The tail of our drone sits on a carbon tube that runs forward into the foam fuselage. I need the piece that receives the tube's front end, stops it, and keeps it from turning, so that the tail stands upright.

Take the centre of the tube's front end as zero, with y aft and z up. The tube is 14 mm outside and 12 mm inside, with a notch 3.05 mm wide and 6 mm long in its underside. Motor and servo leads enter its bore from the front.

A 2 mm plywood tray lies below, with its top at z = -24. It has two slots, 12.3 mm wide and 2.3 mm long, centred at x ±12, y -1. The foam shells can be slotted for you up to 35 mm either side and up to z = 20.

A rotor on the tube pulls up with 14 N, 185 mm behind zero. The tube pivots in a socket centred at y = 45, so its front end presses down with up to 50 N. Quantity: 2,000 a year.

Pressing 50 N into foam takes area, and clocking a tube takes a precise key. One moulding in glass-filled nylon gives both.

It is a 2 mm plate, 66 mm wide and 42 mm high, bonded by its edges into the shells. Two tenons, 12 mm wide, stand in the tray's slots, and the plate's lower edge beside them takes the downward push straight into the plywood.

Behind the plate a cup, 18 mm across and 10 mm deep, holds the tube. Its bore is 14.1 mm with a flared mouth, because the tube is pushed in blind from behind. Only the first 3 mm of the bore are straight, and the notch takes 3 mm of the tube's width there, but the load is still mild: 50 / (11 x 3) = 1.5 MPa. A key, 3 mm wide and 1.1 mm high, rises from the bottom of the bore into the notch. It is 5 mm long, and its last 2 mm narrow so that it finds the notch.

A 12 mm hole in the plate continues the tube's bore for the leads, and the tube stops against the plate round it. Two windows of 10 x 24 mm flank the cup.

CAD program (CadQuery, mm):

```python
"""Boom bulkhead. Takes the boom's front end, at y = 0. It stands in the board tray by two tenons and is bonded into slots in both shells."""

from math import radians, tan
import cadquery as cq

DRAFT = 1.0
PLY = 2.0
BOOM_Z = 48
BOOM_D = 14
BOOM_KEY = (3, 5)  # width and length of the key that clocks each end of the boom
SOCKET_D = 18
FRAME_HALF, FRAME_TOP, FRAME_T, FRAME_CUP, FRAME_TENON = 33, 66, 2, 10, 12  # the bulkhead at the boom's front end
TRAY_Z = 22
TENON_W = 12

# The room for the end of the boom, which stops at y = 0: a bore with a lead-in and a key
r, (wide, long) = BOOM_D / 2 + 0.05, BOOM_KEY
mouth = r + (FRAME_CUP - 3) * tan(radians(0.6))
socket = (
    cq.Workplane("XY")
    .polyline([
        (r, 0),
        (SOCKET_D / 2, 0),
        (SOCKET_D / 2 - FRAME_CUP * tan(radians(DRAFT)), FRAME_CUP),
        (mouth + 0.5, FRAME_CUP),
        (mouth, FRAME_CUP - 0.5),
        (r, 3),
    ])
    .close()
    .revolve(360, (0, 0, 0), (0, 1, 0))
)
key = (
    cq.Workplane("XY", origin=(0, 0, 1.1 - r))
    .polyline([
        (wide / 2, 0),
        (wide / 2, 3),
        (wide / 2 - 0.6, long),
        (-wide / 2 + 0.6, long),
        (-wide / 2, 3),
        (-wide / 2, 0),
    ])
    .close()
    .extrude(-2)
)

foot, top = TRAY_Z + PLY - BOOM_Z, FRAME_TOP - BOOM_Z
plate = (
    cq.Workplane("XZ")
    .center(0, (foot + top) / 2)
    .rect(2 * FRAME_HALF, top - foot)
    .extrude(FRAME_T)
    .edges("|Y and <Z").fillet(1)
    .edges("|Y and >Z").fillet(3)
)
tenons = (
    cq.Workplane("XZ")
    .pushPoints([(FRAME_TENON, foot), (-FRAME_TENON, foot)])
    .rect(TENON_W, 2 * PLY)
    .extrude(FRAME_T)
)
bore = cq.Workplane("XZ").circle(BOOM_D / 2 - 1).extrude(FRAME_T)
windows = (
    cq.Workplane("XZ")
    .pushPoints([(20, -3), (-20, -3)])
    .rect(10, 24)
    .extrude(FRAME_T)
    .edges("|Y").fillet(4)
)

bulkhead = plate.union(tenons).cut(bore).cut(windows).union(socket).union(key)

result = bulkhead
```
